This upper rear half of a toy beetle covers its motor and carries a solar cell under a clear dome. Datum: x forward from the groove at the waist, z up from the body's widest line.

- **Belly:** flush seam at z −3.5, rising to −1.5 at the tail and 2.4 at the waist, on a body 38 × 33 mm. Four posts end at z 0, with 2 mm holes 3.3 mm deep, at (−6, ±9.2) and (−28, ±5.6).
- **Dome:** sits on a flat rising from z 5 at x −34 to z 9.3 at x −1.5. Vertical pins, 1.5 × 2.4 mm, at (−3, 0), (−32.6, 0), (−15.8, −9.5) and (−21, 9.9).
- **Cell:** 22 × 14 mm, centred at x −18.3, 0.9 mm thick with pad and strip, all below the flat. Tabs hang down at (−9.1, ±7.2).
- **Motor:** 6 mm can, x −19.5 to −7.5, axis at z −0.4. It lies in two saddles of the belly, open at the top, at x −16.5 and −10.5. A 5.6 mm weight spins behind it, to x −24.7. Keep the can down if its glue fails.

Pull to withstand: 67 N. Yearly number: 200,000.

The shell is a visible skin with many small seats, so it is moulded in black ABS with a straight pull. It parts at the widest line and the core forms the flanks' undersides. The inside must still draw, so the wall grows from about 1.2 mm to 2.5 mm there.

The cell gets a recess of 25.4 × 15.6 mm, 1.7 mm deep, over a 1 mm floor. That leaves 0.8 mm above the cell's strip. Two 2 mm holes pass the tabs. The dome's pins enter 1.7 mm holes that go right through their bosses, so core and cavity meet there and no slide is needed.

A 1 mm rib under the recess ends 0.1 mm above the can. Four pins, 1.8 mm thick and 3 mm long, go into the posts, and their thicker stems stop on the post tops. Glued, they offer 4 × π × 1.8 × 3 = 68 mm², so a straight 67 N pull shears the glue at 1 MPa.

The model, in build123d:

```python
"""Abdomen shell."""

import functools
import math
from build123d import *

FLOOR = 1
PLAY = 0.2  # in glued and loose fits: twice what a moulding strays
LEAD_IN = 0.3
INSIDE_ROUND = 0.5
THROUGH = 16  # longer than any wall is high
KEEL = -8.2  # the flat underside
DECK = (-34, 5, -1.5, 9.3, 11, 0.18, 2.4, 2.9)  # the flat on the back that carries the dome
ABDOMEN = [
    (-25.6, KEEL, -2.6, KEEL, 7.4, 0.04, 2.8, 3.7),
    (-28.3, -7.7, -1.9, -7.7, 9.6, 0.05, 2.45, 3.7),
    (-31.4, -6.4, -1.3, -6.4, 12.1, 0.05, 2.25, 3.8),
    (-34.6, -4.5, -0.8, -4.5, 14.4, 0.04, 2.05, 4),
    (-37.3, -2.3, -0.4, -2.3, 16.1, 0.02, 1.95, 4.3),
    (-38.4, 0, -0.2, 0, 16.7, 0.01, 1.9, 4.4),
    (-37.5, 1.9, -0.35, 3, 16.1, 0.02, 1.95, 4.35),
    (-36.3, 3.2, -0.55, 5.9, 14.7, 0.05, 2.05, 4.15),
    (-35.1, 4.2, -0.9, 8.1, 12.9, 0.11, 2.2, 3.65),
    DECK,
]
SHELL_ROW = 3
ABDOMEN_ROOM = [
    (-37, -4.5, -1.25, -4.5, 14.45, 0.03, 1.82, 4.1),
    (-36.85, -2.4, -1.35, -1.6, 14.35, 0.03, 1.82, 4.1),
    (-36.65, -0.4, -1.45, 1.2, 14.2, 0.03, 1.82, 4.1),
    (-36.2, 1.3, -1.6, 3.7, 13.9, 0.035, 1.85, 4.05),
    (-35.4, 2.5, -1.8, 5.7, 13.2, 0.055, 1.95, 3.95),
    (-34.3, 3.3, -2.2, 7.1, 12, 0.09, 2.15, 3.7),
    (-33, 3.9, -2.9, 7.9, 10.3, 0.13, 2.3, 3.3),
]
RIDGE_AT, RIDGE_WIDTH = 62, 16  # place and width of a contour's ridges, in degrees round from its front; this shell has none
SEAM_LEVEL, SEAM_GAP = -3.5, 0.05
SEAM_SWEEPS = [(-40, 11, 30, 2), (1.3, 4.2, 18, 6.8), (22, 5, 12, 4.8)]  # x, reach along, reach across, rise
LEG_LEVEL = -6.1
SOCKET_LIP = 0.5  # the belly flares out this far over the root of each thigh
FLARE_BELOW, FLARE_BLEND = 4.5, 1  # the flare dies away upward at the girth, and downward over this height
THIGH_GAP = 0.15
LEGS = {
    "Front": {
        "socket": (7.5, 12, -21), "flare": (4.6, 3.1),
        "thigh": [(THIGH_GAP, 1.9, 1.5), (2.2, 1.55, 1.4), (4.4, 1.4, 1.35), (6.6, 1.25, 1.2)],
        "shin": [(9.7, 17.6, 0, 1.5, 1.45), (11.5, 19.1, 0.1, 1.3, 1.45), (14, 19.8, 0.25, 1.15, 1.4), (17, 19.9, 0.4, 1.1, 1.3), (20, 19.5, 0.55, 1.25, 1.3), (22.7, 19, 0.7, 1.35, 1.35)],
        "spines": [[(17.5, 19.7, 0.45, 1.7, 0.85), (18.1, 20.8, 0.45, 0.95, 0.7), (18.7, 21.7, 0.5, 0.55, 0.5), (19.1, 22.7, 0.5, 0.3, 0.3)],
                   [(21.4, 19.3, 0.65, 1.15, 0.9), (21.7, 20.4, 0.65, 0.75, 0.75), (22, 21.5, 0.65, 0.55, 0.55), (22.1, 22.6, 0.65, 0.3, 0.3)]],
        "foot": [(22, 19, 0.65, 0.6, 0.6), (23.6, 19.1, 0.75, 0.65, 0.65), (25.6, 19.3, 0.85, 0.85, 0.8), (27.8, 19.4, 0.95, 0.68, 0.65), (29.8, 19.3, 1.05, 0.8, 0.7), (31.6, 19.1, 1.15, 1.2, 0.65)],
        "claws": [((30.8, 19.4, 1.1), (33, 20, 1.2), 0.58, 0.45), ((30.8, 19.1, 1.1), (32.9, 17.9, 1.2), 0.58, 0.42)],
    },
    "Middle": {
        "socket": (-4.7, 12, -7), "flare": (3.4, 2.8),
        "thigh": [(THIGH_GAP, 1.8, 1.5), (1.6, 1.4, 1.35), (3.2, 1.15, 1.15), (4.8, 0.95, 1)],
        "shin": [(-4, 16.3, 0, 1.15, 1.15), (-4.6, 18.2, 0, 1.05, 1.15), (-6.2, 19.9, 0, 1.15, 1.15), (-8.8, 21, 0, 1.3, 1.2), (-12, 21.4, 0, 1.45, 1.3)],
        "spines": [[(-6.6, 20.1, 0, 1.2, 0.8), (-7.1, 21.5, 0, 0.95, 0.7), (-7.5, 22.6, 0, 0.55, 0.5), (-7.9, 23.6, 0, 0.28, 0.28)],
                   [(-10.4, 21.5, 0, 1.45, 0.9), (-10.9, 22.5, 0, 1, 0.75), (-11.4, 23.4, 0, 0.6, 0.5), (-11.8, 24.2, 0, 0.28, 0.28)]],
        "foot": [(-11.4, 21.4, 0, 0.72, 0.72), (-14.3, 21.6, 0, 0.6, 0.6), (-17, 21.7, 0, 0.52, 0.54), (-19.6, 21.8, 0, 0.8, 0.58)],
        "claws": [((-19, 22, 0), (-20, 22.3, 0), 0.45, 0.38), ((-19, 21.6, 0), (-20.1, 21.3, 0), 0.45, 0.38)],
    },
    "Hind": {
        "socket": (-24.4, 13, 20), "flare": (3.6, 4.2),
        "thigh": [(THIGH_GAP, 2.1, 1.45), (1.2, 1.8, 1.3), (2.3, 1.45, 1.1), (3.4, 1.15, 0.95)],
        "shin": [(-25.3, 15.7, 0, 1.3, 1.1), (-27.4, 16.8, 0, 1.1, 1.05), (-31, 17.4, 0, 1.05, 1), (-35, 17.8, 0, 1.05, 1), (-39, 18.1, 0, 1, 1)],
        "spines": [[(-31.5, 17.7, 0, 0.65, 0.6), (-33, 18.5, 0, 0.7, 0.65), (-34.3, 19.2, 0, 0.5, 0.5), (-35.5, 20, 0, 0.28, 0.28)],
                   [(-37, 18, 0, 0.9, 0.7), (-38.4, 19.2, -0.05, 0.7, 0.6), (-39.6, 20.5, -0.2, 0.55, 0.5), (-40.8, 21.7, -0.4, 0.28, 0.28)]],
        "foot": [(-38.4, 18.1, 0, 0.7, 0.7), (-42, 18.2, -0.6, 0.62, 0.62), (-45.5, 17.8, -1.6, 0.58, 0.58), (-49, 17.2, -2.8, 0.55, 0.55), (-51.8, 16.6, -3.7, 0.8, 0.62)],
        "claws": [((-51.1, 16.8, -3.5), (-53.2, 17.3, -4.2), 0.52, 0.45), ((-51.1, 16.7, -3.5), (-52.7, 15.2, -4), 0.52, 0.45)],
    },
}
PIN = 2
PIN_LENGTH = 3
PIN_STEM = 2.6
STEM_DRAFT = 0.8
POSTS = [(-6, 9.2), (-28, 5.6), (8.5, 3.2)]  # on the left side
POST_PLACES = [(x, side * y) for x, y in POSTS for side in (1, -1)]
ABDOMEN_PINS = [(x, y) for x, y in POST_PLACES if x < 0]
DOME_PINS = [(-3, 0), (-32.6, 0), (-15.8, -9.5), (-21, 9.9)]  # the side pins are staggered
DOME_HOLE = 1.7
CELL_X = -18.3
RECESS_X, RECESS_LENGTH, RECESS_WIDTH, RECESS_CORNER, RECESS_DEPTH = -18, 25.4, 15.6, 3, 1.7
STRIP_X = 9.2
TAB_HOLE, TAB_HOLE_Y = 2, 6.6
MOTOR_X, MOTOR_Z = -19.5, -0.4  # the can's rear end, where the shaft comes out, and the height of its axis
MOTOR_D = 6
SADDLES = (-16.5, -10.5)
RIB = 1
KEEPER_WIDTH, KEEPER_RISE = 4.4, 1.6  # rib under the deck, over the can between the saddles
UPRIGHT = (Align.CENTER, Align.CENTER, Align.MIN)
HANGING = (Align.CENTER, Align.CENTER, Align.MAX)
DECK_SLOPE = (DECK[3] - DECK[1]) / (DECK[2] - DECK[0])


def deck(x, y=0, below=0):
    """The plane of the deck, or one under it, with its origin at x, y."""
    return Plane((x, y, DECK[1] + (x - DECK[0]) * DECK_SLOPE - below), x_dir=(1, 0, DECK_SLOPE), z_dir=(-DECK_SLOPE, 0, 1))


def egg(turn, rear, z_rear, front, z_front, half, taper, full_rear, full_front, ridge=0):
    """The point of an egg-shaped contour that lies so many degrees round from its rear; a fullness of 2 is an ellipse, 5 nearly square."""
    c, s = -math.cos(math.radians(turn)), -math.sin(math.radians(turn))
    n = full_front if c > 0 else full_rear
    crest = math.exp(-((math.degrees(math.acos(c)) - RIDGE_AT) / RIDGE_WIDTH) ** 2)
    r = (abs(c) ** n + abs(s) ** n) ** (-1 / n) * (1 + ridge * crest)
    return Vector(rear, half * s * r * (1 - taper * c * r), z_rear) + Vector(front - rear, 0, z_front - z_rear) * ((1 + c * r) / 2)


def ring(points):
    return Face(Wire([Edge.make_spline(points, periodic=True, parameters=list(range(len(points) + 1)))]))


def contour(*row, count=32):
    return ring([egg(360 * k / count, *row) for k in range(count)])


def contours(rows):
    return [contour(*row) for row in rows]


def doubled(rows):
    """The rows, and one more on the smooth curve between each two."""
    rows = [(*row, 0)[:9] for row in rows]
    ends = [[3 * a - 3 * b + c for a, b, c in zip(*three)] for three in (rows[:3], rows[:-4:-1])]
    run = [ends[0], *rows, ends[1]]
    halves = [[(9 * (b + c) - a - d) / 16 for a, b, c, d in zip(*run[k:k + 4])] for k in range(len(rows) - 1)]
    return [row for pair in zip(rows, halves) for row in pair] + rows[-1:]


def flank(row, kinds, first=0, last=180, step=5):
    """Points on the left of a contour, from rear to front. Near the legs' level it swells out to the lip of each socket."""
    count, slope, points = round((last - first) / step), (row[3] - row[1]) / (row[2] - row[0]), []
    for turn in (first + (last - first) * k / count for k in range(count + 1)):
        point = egg(-turn, *row)
        height = min((point.Z - LEG_LEVEL) / (-LEG_LEVEL if point.Z > LEG_LEVEL else FLARE_BELOW), 1)
        for kind in kinds:
            mouth, (behind, ahead) = Plane(socket_place(kind)), LEGS[kind]["flare"]
            across, out, _ = mouth.to_local_coords(point)
            short = (SOCKET_LIP - out + math.hypot(SOCKET_LIP - out, FLARE_BLEND)) / 2
            share = math.cos(height * math.pi / 2) ** 2 * math.exp(-(across / (ahead if across > 0 else behind)) ** 2)
            point += (mouth.y_dir + Vector(0, 0, mouth.y_dir.X * slope)) * short * share * (1 - math.cos(math.radians(turn)) ** 8)
        points.append(point)
    return points


def both_sides(left):
    return ring(left + [Vector(p.X, -p.Y, p.Z) for p in left[-2:0:-1]])


def shell_contours(rows, kinds):
    return [both_sides(flank(row, kinds)) for row in doubled(rows)[2 * SHELL_ROW:]]


def seam_height(x, y):
    return SEAM_LEVEL + sum(rise * math.exp(-((x - at) / along) ** 2 - (y / across) ** 2) for at, along, across, rise in SEAM_SWEEPS)


@functools.cache
def under_seam():
    """All that lies under the seam between the shells and the belly."""
    seam = Face.make_surface_from_array_of_points([[(x, y, seam_height(x, y)) for y in range(-32, 33, 4)] for x in range(-54, 41, 2)], tol=0.005)
    return Solid.extrude(seam, (0, 0, -2 * THROUGH))


def socket_place(kind, side=1, z=0):
    x, y, turn = LEGS[kind]["socket"]
    return Pos(x, side * y, z) * Rot(0, 0, turn if side > 0 else 180 - turn)


def shell_pins(places):
    """Pins inside a shell, each on a shoulder that stops on its post."""
    with BuildPart() as pins:
        with Locations(*places):
            Cylinder((PIN - PLAY) / 2, PIN_LENGTH, align=HANGING)
        chamfer(pins.edges().group_by(Axis.Z)[0], LEAD_IN)
    return pins.part


def shell_room(rows, places, *fittings):
    """The inside of a shell, less its fittings and the stems of its pins."""
    with BuildPart() as room:
        loft(contours(rows))
        for fitting in fittings:
            add(fitting, mode=Mode.SUBTRACT)
        with Locations(*places):
            Cone(PIN_STEM / 2, PIN_STEM / 2 + THROUGH * math.tan(math.radians(STEM_DRAFT)), THROUGH, align=UPRIGHT, mode=Mode.SUBTRACT)
        fillet([edge for edge in room.edges(Select.NEW) if edge.bounding_box().min.Z > INSIDE_ROUND], INSIDE_ROUND)
    return room.part


def under_deck():
    """The tub round the recess, a boss round each of the dome's holes, and the rib that keeps the motor in its cradle"""
    with BuildPart() as tub:
        with BuildSketch(deck(RECESS_X, below=RECESS_DEPTH + FLOOR)) as plan:
            RectangleRounded(RECESS_LENGTH + 2 * FLOOR, RECESS_WIDTH + 2 * FLOOR, RECESS_CORNER + FLOOR)
            with Locations(*[(deck(RECESS_X).to_local_coords(deck(x, y).origin).X, y) for x, y in DOME_PINS]):
                Circle(DOME_HOLE)
            # the front boss blends into the tub
            fillet(plan.vertices().sort_by_distance((RECESS_LENGTH / 2 + FLOOR, 0))[:2], INSIDE_ROUND)
        extrude(amount=RECESS_DEPTH + FLOOR, dir=(0, 0, 1))
        with BuildPart() as keeper:
            with BuildSketch(Plane.XY.offset(MOTOR_Z + KEEPER_RISE)):
                with Locations((sum(SADDLES) / 2, 0)):
                    Rectangle(RIB, KEEPER_WIDTH)
            extrude(amount=MOTOR_D - KEEPER_RISE, taper=-STEM_DRAFT)
            with BuildSketch(Plane.YZ):
                with Locations((0, MOTOR_Z)):
                    Circle((MOTOR_D + PLAY) / 2)
            extrude(amount=MOTOR_X, mode=Mode.SUBTRACT)
    return tub.part


def tab_places():
    return [(deck(CELL_X, below=RECESS_DEPTH + FLOOR / 2) * Pos(STRIP_X, side * TAB_HOLE_Y)).position for side in (1, -1)]


@functools.cache
def make_abdomen_shell():
    with BuildPart() as shell:
        loft(shell_contours(ABDOMEN, ["Middle", "Hind"]))
        add(shell_room(ABDOMEN_ROOM, ABDOMEN_PINS, under_deck()), mode=Mode.SUBTRACT)
        add(Pos(0, 0, SEAM_GAP) * under_seam(), mode=Mode.SUBTRACT)
        add(shell_pins(ABDOMEN_PINS))
        # recess for the cell, with a hole for each of its tabs
        with BuildSketch(deck(RECESS_X, below=RECESS_DEPTH)):
            RectangleRounded(RECESS_LENGTH, RECESS_WIDTH, RECESS_CORNER)
        extrude(amount=2 * RECESS_DEPTH, dir=(0, 0, 1), mode=Mode.SUBTRACT)
        with Locations(*tab_places()):
            Cylinder(TAB_HOLE / 2, 2 * FLOOR, mode=Mode.SUBTRACT)
        # holes for the dome's pins
        with Locations(*[deck(x, y, -1).origin for x, y in DOME_PINS]):
            Cylinder(DOME_HOLE / 2, RECESS_DEPTH + FLOOR + 1.5, align=HANGING, mode=Mode.SUBTRACT)
    return shell.part


result = make_abdomen_shell()
```
